Under the tail of a robotic mower a battery bay opens downward, and this lid closes it against rain and splashing grass; the battery hangs on its own strap. Measure from the bay's centre, x toward the tail, with z = 0 at the ends of the screw bosses. The bay is 74 × 140 mm inside with 6 mm corners, and its 2.2 mm wall ends at z = 2. Six bosses for 4.2 mm screws with 8 mm heads stand at (±23, ±82) and (±44.2, 0). The lawn lies at z = −53.5. Ahead, a blade guard begins at x = −54, whose edge rises to 52 mm above the lawn at the highest cut, and the drive wheels' inner faces stand at y = ±140. The lid must also keep toes that come from behind, more than 30 mm above the lawn, away from the blades. A dealer opens it every few years. 20,000 a year.

The lid has two jobs, sealing and guarding, and moulding does both in one part. Glass-filled PP is stiff enough to press a gasket evenly between six screws and doesn't mind wet grass.

The plate is 2.5 mm thick and about 86 × 178 mm, with two round ears for the middle screws. Its front 29 mm runs on to y = ±134, 6 mm short of the wheels, to carry the comb. Two low fences on its inside hold a foam gasket, 3 mm thick, under the bay's wall. When the lid meets the bosses, the wall leaves 2 mm, so the foam is squeezed by a third and no more, however hard the screws are driven.

For the toes, twenty teeth hang from the front part, 13.7 mm apart, and end 25 mm above the lawn. They are 1.5 mm thick at the tip, which leaves gaps of 12.2 mm, and thicken to 2 mm at the root so that they leave the mould. Their front edges slope back toward the tip, so they ride over tufts.

The comb runs on past the bay because toes would otherwise get round it. A comb that ended at y = ±78, within the rest of the plate, would leave 62 mm open to each wheel, and at a high cut toes could pass there and get under the blade guard. This one leaves 9 mm beside each wheel. Toes that come over the plate's ends, more than 53 mm above the lawn, meet the side of the blade guard, whose edge is never higher than 52 mm.

The front end screws set the pitch. With teeth 14 mm apart, the fillets at their roots would run 0.8 mm under the screw heads, which then couldn't seat flat. At 13.7 mm the screw heads clear the fillets by 0.8 mm.

CAD program (CadQuery, mm):

```python
"""Battery cover. z = 0 is its outer face, so the bosses end at z = 2.5, and z points up into the bay; the bay's centre is at x = 46."""

import math
import cadquery as cq

GROUND = 12  # height of the lawn, on the scale on which the cover's outer face is at COVER_Z
BAY = (9, 83, 70)  # battery bay: front, rear, half width
BAY_X = (BAY[0] + BAY[1]) / 2
COVER_Z, COVER_T = 63, 2.5
COVER_END_Y, COVER_EARS = 82, [(BAY[0] - 7.2, 0), (BAY[1] + 7.2, 0)]
COVER_SCREWS = [*((BAY_X + u, s * COVER_END_Y) for u in (-23, 23) for s in (-1, 1)), *COVER_EARS]
GUARD_TEETH, GUARD_PITCH, GUARD_Z = 20, 13.7, GROUND + 25  # a comb under the cover keeps toes from the blades; at this pitch its fillets clear the screws' heads
GUARD_DEPTH, GUARD_END_Y = 29, 134  # of the plate's front part, which carries the comb on to the wheels
BIG = (3.4, 8.4, 4.6)
ROOT = 0.8


def tan(degrees):
    return math.tan(math.radians(degrees))


def tray(shape, bottom, top, grow=0, draft=1):
    """A drafted block on a rounded rectangle (x0, x1, half width, corner): grown by grow at its bottom, narrower toward its top."""
    x0, x1, half, r = shape
    face = cq.Sketch().rect(x1 - x0 + 2 * grow, 2 * (half + grow)).vertices().fillet(r + grow)
    return cq.Workplane("XY", origin=((x0 + x1) / 2, 0, bottom)).placeSketch(face).extrude(top - bottom, taper=draft)


def fence(shape, tip, root, inner, outer, draft=0.6):
    """A drafted wall round a rounded rectangle, between two offsets at its tip."""
    grow = (tip - root) * tan(draft)
    return tray(shape, root, tip, outer + grow, draft).cut(tray(shape, root, tip, inner - grow, -draft))


def rib(x0, x1, tip, root, t, draft=0.6):
    """A drafted rib along x about y = 0, t thick at its tip."""
    a, b = t / 2, t / 2 + abs(root - tip) * tan(draft)
    return (
        cq.Workplane("YZ", origin=(x0, 0, 0))
        .polyline([(-a, tip), (a, tip), (b, root), (-b, root)])
        .close()
        .extrude(x1 - x0)
    )


BAY_SHAPE = (*BAY, 6)

front, low = BAY[0] - 6, GUARD_Z - COVER_Z

ears = cq.Workplane("XY").pushPoints(COVER_EARS).circle(11 / 2).extrude(COVER_T, taper=-2)
cover = (
    tray((front + 5, BAY[1] + 6, COVER_END_Y + 7, 10), 0, COVER_T, 0, -2)
    .union(tray((front, front + GUARD_DEPTH, GUARD_END_Y, 2), 0, COVER_T, 0, -2))
    .union(ears)
)

# where the front part runs out past the rest of the plate
run_x, run_y = front + GUARD_DEPTH, COVER_END_Y + 7
cover = cover.edges(
    cq.selectors.BoxSelector((run_x - 1, -run_y - 1, 1), (run_x + 1, run_y + 1, 2))
).fillet(5)

lip = fence(BAY_SHAPE, COVER_T + 4, COVER_T, 3.1, 4.8).cut(
    rib(COVER_EARS[0][0], COVER_EARS[1][0], COVER_T - 1, COVER_T + 5, BIG[1] + 0.4)
)
cover = cover.union(fence(BAY_SHAPE, COVER_T + 4, COVER_T, -2.6, -0.9)).union(lip)

tooth = (
    cq.Workplane("XZ")
    .polyline([(front + 1, 1), (front + 1.5, -8), (front + 13, low), (front + 19, low), (front + 27, 1)])
    .close()
    .extrude(2, both=True)
    .intersect(rib(0, BAY[1], low, 1, 1.5, 0.55))
)
comb = (
    cq.Workplane("XY")
    .rarray(1, GUARD_PITCH, 1, GUARD_TEETH)
    .eachpoint(lambda loc: tooth.val().moved(loc))
)
cover = cover.union(comb)

# the roots of the teeth
cover = cover.edges(
    cq.selectors.BoxSelector((front + 0.5, -GUARD_END_Y + 2, -0.1), (front + 27, GUARD_END_Y - 2, 0.1))
).fillet(ROOT)

result = (
    cover.copyWorkplane(cq.Workplane("XY", origin=(0, 0, COVER_T)))
    .pushPoints(COVER_SCREWS)
    .hole(BIG[2])
)
```
